The left half of a drone's arched tail is steered by a hinged surface that swings 25° each way between two end blocks 362 mm apart. It turns on two 3 mm steel pins, 20 mm long, which are fixed in the surface and reach 6 mm into a bearing at each end; from the hinge axis, the tail's trailing edge is 59 mm aft and the hollow ahead has a radius of 6.7 mm. A 3 mm metal lever with a tab from 3 to 20 mm behind the axis enters from below, 240 mm from the inner block, and brings up to 0.36 N m, and 60 surfaces are made a year.

Weight behind a hinge invites flutter, so the surface is a hollow wedge with 0.8 mm skins, sintered in PA12. It runs from a round nose of 6.1 mm radius, centred on the hinge, to a 1 mm trailing edge. The nose keeps an even 0.6 mm gap in the hollow at every angle. At 361 mm long, it has 0.5 mm free at each end.

The last 15 mm at each end is solid and takes a pin in a 3.1 mm hole, 13.5 mm deep. These holes are drilled to size in a jig after sintering, so both pins lie on one line.

The lever's tab is bonded in a slot 3.4 mm wide, inside a solid rib 8 mm thick. The steering moment thus enters both skins, not just the lower one. A 4.5 mm hole through each solid end lets the loose powder out. The rib parts the hollow into two chambers, 220 and 103 mm long. With one hole each, no air could be blown through, and powder might stay in as weight behind the hinge. A 4 mm hole along the span therefore joins them through the rib, at mid-thickness and 26 mm behind the axis, where it clears the slot by 3.6 mm.

The model, in OpenSCAD:

```openscad
// Left ruddervator.
//
// x runs outward down the tail's slope, y aft from the tail's leading edge, z up through its upper skin.
// The hinge axis lies at y = 136, z = 0; the inner block's face is at x = 108.

$fn = 96;

SEAT = 0.4;
TRAILING_T = 1;
SKIN = 0.8;
TAIL_CHORD = 195;
RUDDER_X = [100, 478];
RUDDER_HINGE = [136, 0];
RUDDER_NOSE = 6.1;
RUDDER_LINK = 345;
HINGE_BLOCK = 8;
HINGE_PLAY = 0.5;
PIN_HOLE = [3.1, 13.5];
HORN_X = 2.5;
HORN_T = 3;
HORN_TAB = [3, 20];

y = RUDDER_HINGE[0];
z = RUDDER_HINGE[1];
a = RUDDER_X[0] + HINGE_BLOCK + HINGE_PLAY;
b = RUDDER_X[1] - HINGE_BLOCK - HINGE_PLAY;
horn = RUDDER_LINK + HORN_X;

module spanwise(d, centre, x0, x1) {
    translate([min(x0, x1), centre[0], centre[1]])
        rotate([0, 90, 0])
            cylinder(d = d, h = abs(x1 - x0));
}

// Section across the span: a round nose about the hinge, tapering to the trailing edge
module outline(skin = 0) {
    r = RUDDER_NOSE - skin;
    short = (TAIL_CHORD - y) * skin / (RUDDER_NOSE - TRAILING_T / 2);
    tail = TAIL_CHORD - short;

    // circle through the foremost point and both ends of the nose's arc
    middle = r * (pow(0.12, 2) + pow(0.993, 2) - 1) / (2 * (1 + 0.12));
    arc_r = r + middle;
    start = atan2(0.993 * r, 0.12 * r - middle);
    steps = 64;

    polygon(concat(
        [for (i = [0:steps])
            let (t = -start - (360 - 2 * start) * i / steps)
                [y + middle + arc_r * cos(t), z + arc_r * sin(t)]],
        [[tail, TRAILING_T / 2], [tail, -TRAILING_T / 2]]
    ));
}

module panel(x0, x1, skin = 0) {
    translate([x0, 0, 0])
        rotate([90, 0, 90])
            linear_extrude(height = x1 - x0)
                outline(skin);
}

module left_ruddervator() {
    difference() {
        panel(a, b);

        // hollows on either side of the horn's rib
        panel(a + 15, horn - 4, SKIN);
        panel(horn + 4, b - 15, SKIN);

        for (e = [[a, 1], [b, -1]]) {
            end = e[0];
            way = e[1];
            spanwise(PIN_HOLE[0], RUDDER_HINGE, end - way, end + way * PIN_HOLE[1]);
            spanwise(4.5, [y + 8, z], end - way, end + way * 17);  // powder way
        }

        spanwise(4, [y + 26, z], horn - 5, horn + 5);  // powder way through the horn's rib

        // slot for the horn's tab
        translate([horn - (HORN_T + SEAT) / 2, y + HORN_TAB[0] - SEAT, z - 20])
            cube([HORN_T + SEAT, HORN_TAB[1] - HORN_TAB[0] + 2 * SEAT, 20]);
    }
}

left_ruddervator();
```
